Inside each roller of a heavy omnidirectional wheel, two taper roller bearings sit back to back on a fixed 25 mm axle. This piece keeps their inner rings apart and so sets the bearings' play.

- Nuts on both ends of the axle clamp the inner rings and this piece with about 25 kN.
- Nominal gap between the seated inner rings: 150 mm. Real bearings add 0 to 0.64 mm.
- Play wanted once the nuts are tight: about 0.07 mm.
- It may touch the inner rings only, up to 30 mm diameter; the cages need 4 mm of free length outside that.
- The roller's bore around it is 40 mm.
- Greased and sealed for life. 640 a year.

Play is the whole job, so I start with how much the spacer shortens under the nuts. A plain 30 x 26 tube would clear the cages, but 25 kN would shorten it by 0.10 mm and take all the play. A 38 x 26 tube shortens by only about 0.03, and still clears the 40 bore by 1 mm all round.

So the body is 38 mm, and only the last 4 mm at each end is turned down to 30, to bear on the inner rings alone. Those ends carry 25 kN on 176 mm², or 142 MPa, and more as the axle bends, hence heat-treated 42CrMo4. The shoulders are chamfered 2 mm.

The nominal length is 150.1: the gap plus 0.1, of which the nuts take back 0.03. As bearing widths vary more than the play itself, each spacer is turned 0.8 long and ground to its own roller's measured gap plus 0.1.

The part in build123d (millimetres):

```python
"""Roller spacer."""

from build123d import *

LEAD_IN = 1
CUP_SPAN = 150
ROLLER_PLAY = 0.1
SPACER_D = 38
SPACER_BORE = 26
SPACER_L = CUP_SPAN + ROLLER_PLAY
SPACER_END_D, SPACER_END_L = 30, 4  # the abutment of a 33005 cone's small end: on the inner ring alone and clear of the cage
MIDDLE = [(0, 0)]
FROM_BASE = (Align.CENTER, Align.CENTER, Align.MIN)


def boss(d, z0, z1, at=MIDDLE, mode=Mode.ADD):
    with Locations([(x, y, min(z0, z1)) for x, y in at]):
        Cylinder(d / 2, abs(z1 - z0), align=FROM_BASE, mode=mode)


def bore(d, z0, z1, at=MIDDLE):
    boss(d, z0, z1, at, Mode.SUBTRACT)


def break_rims(part, size, *rims):
    """Chamfers the centred circular edges given as (diameter, z)."""
    chamfer([e for e in part.edges().filter_by(GeomType.CIRCLE) for d, z in rims
             if abs(2 * e.radius - d) < 0.01 and (e.arc_center - Vector(0, 0, z)).length < 0.01], size)


length = SPACER_L

shoulder = SPACER_L / 2 - SPACER_END_L
with BuildPart() as spacer:
    boss(SPACER_END_D, -length / 2, length / 2)
    boss(SPACER_D, -shoulder, shoulder)
    bore(SPACER_BORE, -length / 2, length / 2)
    break_rims(spacer, 2 * LEAD_IN, (SPACER_D, -shoulder), (SPACER_D, shoulder))

result = spacer.part
```
